- Needed 200,000 times a year: the second gear in a sweeping robot's drive, which takes motion from one shaft and passes it on slower.
- Datum: its vertical axis and lower face, z = 0.
- Pin: fixed steel, 2 mm. Stops at z = -0.2 and 7.25.
- Input, 3:1: a PA6 pinion with 12 teeth, module 0.5, 20°, shift +0.3, 11.94 mm away, from z = 3.6 to 7.45. Above it sits a crown wheel whose teeth come within 2.7 mm of this gear's axis from z = 6.35 up.
- Output, 4:1: a PA6 gear with 40 teeth, shift -0.3, 12.44 mm away on the opposite side, from z = 0.4 to 3.4. Its hub, 5.4 mm across, rises above it to z = 6.4.
- Torque on this gear at motor stall: 30 mN m. Normal speed: 583 rpm.
- Runs in grease.

The ratios call for 36 teeth in and 10 out. At stall the small pinion carries 30 mN m / 2.5 mm = 12 N on a tooth, over 3 mm of contact. Acetal has the strength for that and runs well on the PA6 mates.

The pinion is 4 mm long, so the output gear stays fully in mesh through its end float. A profile shift of +0.3 thickens its tooth roots and leaves 0.95 mm of plastic round the 2.15 mm bore.

The 36-tooth wheel sits on top, 1.8 mm thick and 18.7 mm across. Its underside clears the output gear by 0.6 mm, and its tips clear that gear's hub by about 0.4 mm. Above it the crown wheel leaves little room, so the hub is only 4.2 mm across; it runs up to z = 7.2.

Wheel and pinion lie in the same mould half, which keeps them concentric. The pin gate sits in a 0.25 mm recess in the hub's end, so its scar can't rub on the upper stop.

The part in FreeCAD (millimetres):

```python
"""Middle gear."""

import FreeCAD as App
import Part
from FreeCAD import Vector
from math import acos, cos, pi, radians, sin, sqrt, tan

BLEND = 0.7
DRAFT = 1
GATE_WELL_D, GATE_WELL_DEPTH = 1.8, 0.25  # keeps the scar of a pin gate below a thrust face
MIDDLE_GATE_R = 1.7
MODULE, PRESSURE, SHIFT, BACKLASH = 0.5, radians(20), 0.3, 0.05  # backlash is taken off each tooth
MIDDLE_TEETH = 36
MIDDLE_PINION_TEETH = 10
MIDDLE_PINION_W = 4
MIDDLE_W = 1.8
MIDDLE_H = 7.2
GEAR_HUB_D = 4.2
GEAR_BORE_D = 2.15


def lean(height, taper=DRAFT):
    """How much a drafted feature narrows across, over that height."""
    return 2 * abs(height) * tan(radians(taper))


def drafted_round(d, x, z0, z1, taper=DRAFT):
    """A round post or hole from height z0 up or down to z1; it has its size at z0 and narrows from there."""
    way = Vector(0, 0, 1 if z1 > z0 else -1)
    return Part.makeCone(d / 2, (d - lean(z1 - z0, taper)) / 2, abs(z1 - z0), Vector(x, 0, z0), way)


def hub(d, z0, z1):
    """A drafted boss that stands up from a face at z0, with a fillet round its root."""
    r = d / 2 - lean(BLEND) / 2
    top_r = d / 2 - lean(z1 - z0) / 2
    start, end = Vector(r + BLEND, 0, z0), Vector(r, 0, z0 + BLEND)
    inset = BLEND * (1 - sqrt(0.5))
    fillet = Part.Arc(start, Vector(r + inset, 0, z0 + inset), end).toShape()
    sides = Part.makePolygon([end, Vector(top_r, 0, z1), Vector(0, 0, z1), Vector(0, 0, z0), start])
    profile = Part.Face(Part.Wire([fillet] + sides.Edges))
    return profile.revolve(Vector(0, 0, 0), Vector(0, 0, 1), 360)


def lead_in(d, z, way):
    """A chamfer at the mouth of a bore that runs from z up (way 1) or down (-1)."""
    return drafted_round(d + 0.5, 0, z, z + 0.4 * way, 40)


def gate_well(r, z):
    """A recess for a pin gate, at radius r in a hub's upper end."""
    return drafted_round(GATE_WELL_D, r, z, z - GATE_WELL_DEPTH, 10)


def half_tooth(teeth, module, shift, r):
    """Half the angle that an involute tooth takes up at radius r."""
    involute = lambda angle: tan(angle) - angle
    base_r = module * teeth / 2 * cos(PRESSURE)
    thickness = module * (pi / 2 + 2 * shift * tan(PRESSURE)) - BACKLASH
    return thickness / (module * teeth) + involute(PRESSURE) - involute(acos(min(base_r / r, 1)))


def toothed(teeth, flank, turn=0):
    """Outline of a gear from the (radius, half angle) points of one flank, from the bottom of its round root; turn is in pitches."""
    at = lambda r, angle: Vector(r * cos(angle), r * sin(angle), 0)
    (root_r, _), (foot_r, foot_angle), (tip_r, tip_angle) = flank[0], flank[1], flank[-1]
    rising = [at(r, -angle) for r, angle in flank[1:]]
    falling = [at(r, angle) for r, angle in reversed(flank[1:])]
    tooth = [
        Part.Arc(*rising[-3:]),
        Part.Arc(at(tip_r, -tip_angle), at(tip_r, 0), at(tip_r, tip_angle)),
        Part.Arc(*falling[:3]),
    ]
    if len(rising) > 3:  # radial below the base circle
        tooth = [Part.LineSegment(*rising[:2])] + tooth + [Part.LineSegment(*falling[-2:])]
    tooth.append(Part.Arc(at(foot_r, foot_angle), at(root_r, pi / teeth), at(foot_r, 2 * pi / teeth - foot_angle)))
    edges = [
        curve.toShape().rotated(Vector(0, 0, 0), Vector(0, 0, 1), (k + turn) * 360 / teeth)
        for k in range(teeth)
        for curve in tooth
    ]
    return Part.Face(Part.Wire(edges))


def spur_flank(teeth, module, shift, addendum):
    pitch_r = module * teeth / 2
    root_r, foot_r, tip_r = (pitch_r + module * (shift + height) for height in (-1.25, -1, addendum))
    start_r = max(foot_r, pitch_r * cos(PRESSURE))
    radii = [root_r, foot_r] + [start_r] * (start_r > foot_r) + [(start_r + tip_r) / 2, tip_r]
    return [(r, half_tooth(teeth, module, shift, r)) for r in radii]


def pinion_outline(teeth, turn=0.5):
    return toothed(teeth, spur_flank(teeth, MODULE, SHIFT, 0.9), turn)


def wheel_outline(teeth):
    return toothed(teeth, spur_flank(teeth, MODULE, -SHIFT, 1))


def bore(d, z0, z1):
    """A hole through a hub, chamfered at both ends."""
    hole = Part.makeCylinder(d / 2, z1 - z0, Vector(0, 0, z0))
    return [hole, lead_in(d, z0, 1), lead_in(d, z1, -1)]


pinion = pinion_outline(MIDDLE_PINION_TEETH).extrude(Vector(0, 0, MIDDLE_PINION_W))
wheel = wheel_outline(MIDDLE_TEETH).extrude(Vector(0, 0, MIDDLE_W))
wheel.translate(Vector(0, 0, MIDDLE_PINION_W))
gear = pinion.fuse(wheel).fuse(hub(GEAR_HUB_D, MIDDLE_PINION_W + MIDDLE_W, MIDDLE_H)).removeSplitter()
for tool in bore(GEAR_BORE_D, 0, MIDDLE_H):
    gear = gear.cut(tool)
gear = gear.cut(gate_well(MIDDLE_GATE_R, MIDDLE_H))

result = gear.removeSplitter()
Part.show(result)
```
